A purge plunger in the floor of a round gas chamber needs a spring to hold it shut and keep it in place. Coordinates are from the chamber's axis and floor.

The plunger is at x = 17.5 mm, y = 0. Its 2 mm crown stands 1.6 mm above the floor when shut and 2.6 mm when pressed. Wanted: about 5.5 N on it when shut, no more than 8 N when pressed.

Two M3 tapped holes are at x = -13.8, y = ±4.8 mm. The gas inlet, 4.8 mm in diameter, opens through the floor on the axis and must not be choked. A stop screw at x = 17.2, y = 6.2 mm has a 6 mm head. Other parts hang to within 3.8 mm of the floor, and the chamber is 43.7 mm across. Dry nitrogen, argon, helium, hydrogen or oxygen, 300 a year.

A coil has no room under 3.8 mm, but a leaf can use the chamber's whole width. It is etched from 0.45 mm beryllium copper C17200, bent half hard and then aged. A laser would raise poisonous beryllium fume.

The foot lies flat on the floor under the two screws. A 35° crank then lifts the arm by 1.6 mm to the crown's height. The inlet lies under the raised part. There the preload's 7.5° bend lowers the arm by 0.92 mm and the load lifts it by about 0.53 mm, which leaves 1.21 mm. The gap round the inlet's edge is then π × 4.8 × 1.21 = 18.2 mm², just more than the inlet's 18.1 mm². The inside bend radius is 2 mm, over four thicknesses, against cracking.

The arm is 16 mm wide and tapers to 4 mm at the plunger, which clears the stop screw. Its rate is about 1.8 N/mm. The shape is as fitted, but for that sag; free, the arm is bent 7.5° further for the 5.5 N. Pressed, it gives 7.3 N. Even across the screw holes that is 7.3 × 31.3 mm on 9.6 × 0.45 mm, about 705 MPa, against a yield of over 1000 MPa.

The metal is chosen for the hydrogen. A leaf of hardened 420 stainless, 0.4 mm thick, has nearly the same rate: at 200 GPa against 130 it is 1.8 / 0.65 × (0.4 / 0.45)³ = 1.9 N/mm. Pressed, it carries about 900 MPa in the other gases, but not safely in hydrogen. That embrittles it, and it stands at about 670 MPa even when shut; if it cracks, only the gas pressure holds the plunger shut, and with a vacuum in the chamber the outside air pushes it open and gets in. Hydrogen doesn't embrittle beryllium copper.

CAD program (OpenSCAD, mm):

```openscad
// Retainer spring. The cranked leaf that holds the purge plunger shut

$fn = 96;

PURGE_R = 17.5;
CROWN_Z = 1.6;
LEAF_T = 0.45;  // beryllium copper, which hydrogen doesn't embrittle
LEAF_W = 16;
LEAF_TIP_R = 2;
LEAF_TAPER_X = -5;
LEAF_HEEL = -17;
LEAF_FOOT = 7;
LEAF_BEND_R = 2;
LEAF_CRANK = 35;
LEAF_CORNER_R = 2;
LEAF_SCREWS = [for (y = [-4.8, 4.8]) [LEAF_HEEL + 3.2, y]];
M3_CLEAR = 3.2;

BEND_STEPS = 12;
eps = 0.01;

function arc(centre, r, from, to) =
    [for (i = [0 : BEND_STEPS])
        let (a = from + (to - from) * i / BEND_STEPS)
        centre + r * [cos(a), sin(a)]];

// The retainer spring's middle line, as [x, z], shifted up by d square to itself.
function leaf_line(d = 0) =
    let (
        r = LEAF_BEND_R + LEAF_T / 2,
        low = LEAF_T / 2,
        high = CROWN_Z + LEAF_T / 2,
        foot_end = LEAF_HEEL + LEAF_FOOT,
        crown_start = foot_end + 2 * r * tan(LEAF_CRANK / 2) + CROWN_Z / tan(LEAF_CRANK)
    )
    concat(
        [[LEAF_HEEL - LEAF_T / 2, low + d]],
        arc([foot_end, low + r], r - d, -90, LEAF_CRANK - 90),
        arc([crown_start, high - r], r + d, 90 + LEAF_CRANK, 90),
        [[PURGE_R + 2 * LEAF_TIP_R, high + d]]
    );

module leaf_profile() {
    top = leaf_line(LEAF_T / 2);
    bottom = leaf_line(-LEAF_T / 2);
    polygon(concat(bottom, [for (i = [len(top) - 1 : -1 : 0]) top[i]]));
}

// The retainer spring from above.
module leaf_plan() {
    difference() {
        union() {
            hull() {
                polygon([
                    [LEAF_TAPER_X, -LEAF_W / 2],
                    [PURGE_R, -LEAF_TIP_R],
                    [PURGE_R, LEAF_TIP_R],
                    [LEAF_TAPER_X, LEAF_W / 2]
                ]);
                for (side = [-1, 1])
                    translate([LEAF_HEEL + LEAF_CORNER_R, side * (LEAF_W / 2 - LEAF_CORNER_R)])
                        circle(LEAF_CORNER_R);
            }
            translate([PURGE_R, 0])
                circle(LEAF_TIP_R);
        }
        for (p = LEAF_SCREWS)
            translate(p)
                circle(M3_CLEAR / 2);
    }
}

module leaf() {
    intersection() {
        rotate([90, 0, 0])
            linear_extrude(2 * LEAF_W, center = true)
                leaf_profile();
        translate([0, 0, -eps])
            linear_extrude(2 * CROWN_Z + eps)
                leaf_plan();
    }
}

leaf();
```
